A surge protector base hangs on an EN 60715 rail by fixed hooks on one lip; the other lip, 1 mm thick with its edge at x 17.3 and its back at z 5.5, needs a sprung catch (x from the housing's middle, z from 6.5 mm behind the rail's face; the catch presses the 35 mm rail against the hooks, 0.2 mm off the middle). The catch moves 3 mm in a channel 13 mm wide below z 6.5, over side lips that leave 9.4 mm between them and end at z 3.7. A spring 3.6 mm in diameter bears on a post 3.2 mm wide at x 34.5 to 36.5, which comes down to z 3.8, and presses with 10 to 20 N; outer stops stand at x 41. A screwdriver behind the housing's end at x 45 draws it with up to 50 N, and a push on the base lifts it off the rail with 50 N. We build 50,000 a year.

It must snap on by itself, hold without rattle and slide for years on plastic, which suits acetal. One moulding includes nose, guides, spring pocket and stops.

Below, the nose is bevelled, so the rail pushes it back. Above, a 15° wedge draws the lip against the housing, and the rail stops it 0.9 mm before its end, where the spring gives 13 N. A lift of 50 N drives it back with 50 x tan 15° = 13 N; friction is the margin, to be tested.

Flanges 12.6 mm wide ride on the side lips and end at x 38, which gives the 3 mm to the outer stops. A springy pawl, 7 mm long, snaps behind the spring's post as the inner stop, so the latch needs no fastener.

The tail reaches x 49.5 and has an eye, 5.8 mm wide, for the screwdriver. The 2 mm bar behind it sees 50 x 5.8 / 4 / (3.4 x 2² / 6) = 32 MPa.

The model, in build123d:

```python
"""Rail latch."""

import math
from build123d import *

DRAFT = 0.6
PLAY, SLACK = 0.2, 0.3
PITCH = 18
HALF_L = 45
WALL = 1.2
INNER_L = HALF_L - WALL
RAIL_Z = 6.5
LATCH_X, LATCH_END, LATCH_HALF, FLANGE_HALF, LATCH_TRAVEL = 15.1, 49.5, 4.5, 6.3, 3
LATCH_LOW, LATCH_Z, LATCH_SEAT, LATCH_POST, LATCH_STOP = 0.3, 3.7, 19.5, (34.5, 36.5), 41
NOSE_Z, WEDGE, THROAT_X, BEVEL_X = 5.15, 15, 16.9, 19.2  # a rail in the wedge holds the latch 0.9 off its stop, with 13 N
PAWL, PAWL_H, LATCH_BED = (7, 2.6), 0.8, 2.6
LATCH_SPRING = (0.6, 3.6, 13, 18.2, LATCH_POST[0] - LATCH_SEAT)
CUT = Mode.SUBTRACT


def tan(degrees):
    return math.tan(math.radians(degrees))


def span(middle, size):
    return middle - size / 2, middle + size / 2


HERE = [Location()]


def rib(xs, ys, root, tip, at=HERE, draft=DRAFT, mode=Mode.ADD, grow=0):
    """A drafted block at each of the places: xs by ys at its root, narrower at its tip."""
    length, width, height = abs(xs[1] - xs[0]) + grow, abs(ys[1] - ys[0]) + grow, abs(tip - root)
    lean, foot = height * tan(draft), Location((sum(xs) / 2, sum(ys) / 2, root), (90 if tip > root else -90, 0, 0))
    with Locations(*[place * foot for place in at]):
        Wedge(length, height, width, lean, lean, length - lean, width - lean, align=(Align.CENTER, Align.MIN, Align.CENTER), mode=mode)


def pocket(xs, ys, floor, mouth, at=HERE, draft=DRAFT, mode=CUT):
    """A drafted hollow: xs by ys at its floor, wider at its mouth."""
    rib(xs, ys, mouth, floor, at, draft, mode, 2 * abs(mouth - floor) * tan(draft))


def prism(points, ys, at=HERE, mode=Mode.ADD):
    """An outline of (x, z) points that runs from one y to the other."""
    with BuildSketch(*[place * Plane.XZ.offset(-sum(ys) / 2).location for place in at]) as outline:
        Polygon(*points, align=None)
    extrude(outline.sketch, abs(ys[1] - ys[0]) / 2, both=True, mode=mode)


top, shoulder, channel = RAIL_Z - PLAY, INNER_L - LATCH_TRAVEL - 0.5, span(0, LATCH_SPRING[1] + 0.4)
tip, root = LATCH_POST[1], LATCH_POST[1] + PAWL[0]
with BuildPart() as latch:
    rib((LATCH_X, LATCH_END), span(0, 2 * LATCH_HALF), LATCH_Z, LATCH_LOW)
    rib((LATCH_X, shoulder), span(0, 2 * LATCH_HALF), LATCH_Z, top)
    rib((LATCH_SEAT + 1, LATCH_STOP - LATCH_TRAVEL), span(0, 2 * FLANGE_HALF), LATCH_Z, LATCH_Z + 1.5)
    # The nose: a lead-in below, and above a wedge that draws the rail's lip against the floor
    prism([(LATCH_X, NOSE_Z - SLACK), (LATCH_X, LATCH_LOW), (BEVEL_X, LATCH_LOW)], span(0, PITCH), mode=CUT)
    prism([(LATCH_X, NOSE_Z), (THROAT_X, NOSE_Z + (THROAT_X - LATCH_X) * tan(WEDGE)), (THROAT_X, top), (LATCH_X, top)], span(0, PITCH), mode=CUT)
    pocket((LATCH_SEAT, root), channel, LATCH_BED, top)
    # A pawl snaps behind the carrier's post and is the inner stop
    pocket((tip - 1, root), channel, LATCH_BED, LATCH_LOW)
    prism([(root + 0.5, LATCH_BED), (root + 0.5, LATCH_Z), (tip + PAWL[0] / 2, LATCH_Z), (tip + 0.5, LATCH_Z + PAWL_H), (tip, LATCH_Z + PAWL_H), (tip, LATCH_BED)],
          span(0, PAWL[1]))
    pocket((HALF_L + 0.8, HALF_L + 2.5), span(0, 5.8), LATCH_LOW, LATCH_Z)  # screwdriver eye

result = latch.part
```
